At the foot of a 689 bar syringe pump, this block takes the ball screw's downward thrust and passes it to two side plates 81 mm apart: 28.6 kN in use (68.9 N/mm² × 415.5 mm²), and 34.4 kN when the overload key shears at about 827 bar. Measured up from the lower face of the screw's radial bearings, two 6004 bearings (42 mm outside) fill 0 to 24 mm, a 51208 thrust bearing rests at 38 mm with a race of 42 mm bore and 68 mm outside, and each plate has 10 mm dowel holes at 11 and 29 mm with M8 screw holes 21 mm to either side. Gear walls 100 mm apart, front and rear, carry the worm and locate on 6 mm dowels, 32 mm off the axis at 31 mm height on the worm's side and at 9 mm on the other. Three M6 screws hold each wall, 18 mm to either side of the axis at 32 mm height and on the axis at 9 mm, and reach 10 mm into the block; 400 blocks a year.

The thrust should reach the side plates by a short way. The thrust race covers 42 to 68 mm diameter, just outside the bore for the radial bearings, so it stands on metal that runs down to the block's underside. The 14 mm web between the two seats, bored 30 mm, is the end stop for the radial bearings.

C45 steel is milled and bored, then blackened. Four dowels carry the load: 34,400 / (4 × 78.5) = 110 MPa in shear. Their holes are 9.98 mm for a tight fit and end 7.5 mm short of the bearing bore. M8 threads beside them, 15 mm deep, clamp the plates.

The radial seat is 41.99 mm, a light press fit. The thrust seat is 69 mm, 1 mm over the race, so that only the radial bearings centre the screw. Dowel holes in the front and rear faces fix the worm's distance from the screw, which clearance holes could not do.

CAD program (CadQuery, mm):

```python
"""Bearing block."""

import cadquery as cq

PITCH = {3: 0.5, 4: 0.7, 5: 0.8, 6: 1, 8: 1.25}  # ISO coarse threads
BOTH = (1, -1)
PRESS = 0.01  # interference of the bearings' rings
BLOCK_W = 81
BLOCK_D = 100
FRAME_Z = 80
BEARING_H = 40
BOLT_Y = 21
BOLT_DEPTH = 15
BEARING_ROWS = (11, 29)
DOWEL_SEAT = (9.98, 11)
THRUST_D = 68
RADIAL_SEAT, THRUST_SEAT, WEB_BORE = (42 - PRESS, 24), (THRUST_D + 1, 2), 30  # two 6004 bearings lie under it
WALL_BOLTS = [(-18, 112), (18, 112), (0, 89)]
WALL_PINS = [(-32, 111), (32, 89)]
WALL_TAP = 12
PIN_SEAT = (5.98, 10)


def holes(body, plane, half, places, d, depth):
    """Blind holes from both of the faces that lie half away from the plane."""
    for s in BOTH:
        body = body.cut(
            cq.Workplane(plane).workplane(offset=s * half).pushPoints(places).circle(d / 2).extrude(-s * depth)
        )
    return body


def tapped(body, plane, half, places, d, depth):
    """Blind tapped holes, drilled three pitches deeper than the thread."""
    pitch = PITCH[d]
    body = holes(body, plane, half, places, d, depth)
    return holes(body, plane, half, places, d - pitch, depth + 3 * pitch)


def reamed(body, plane, half, places, d, depth):
    body = holes(body, plane, half, places, d, depth)
    return holes(body, plane, half, places, round(d - 0.2, 1), depth + 1)


block = (
    cq.Workplane("XY")
    .box(BLOCK_W, BLOCK_D, BEARING_H, centered=(True, True, False))
    .faces(">Z").workplane(origin=(0, 0, 0)).hole(WEB_BORE)
    .faces("<Z").workplane(origin=(0, 0, 0)).hole(*RADIAL_SEAT)
    .faces(">Z").workplane(origin=(0, 0, 0)).hole(*THRUST_SEAT)
)

block = tapped(block, "YZ", BLOCK_W / 2, [(t * BOLT_Y, z) for z in BEARING_ROWS for t in BOTH], 8, BOLT_DEPTH)
block = reamed(block, "YZ", BLOCK_W / 2, [(0, z) for z in BEARING_ROWS], *DOWEL_SEAT)

block = tapped(block, "XZ", BLOCK_D / 2, [(x, z - FRAME_Z) for x, z in WALL_BOLTS], 6, WALL_TAP)
block = reamed(block, "XZ", BLOCK_D / 2, [(x, z - FRAME_Z) for x, z in WALL_PINS], *PIN_SEAT)

result = block
```
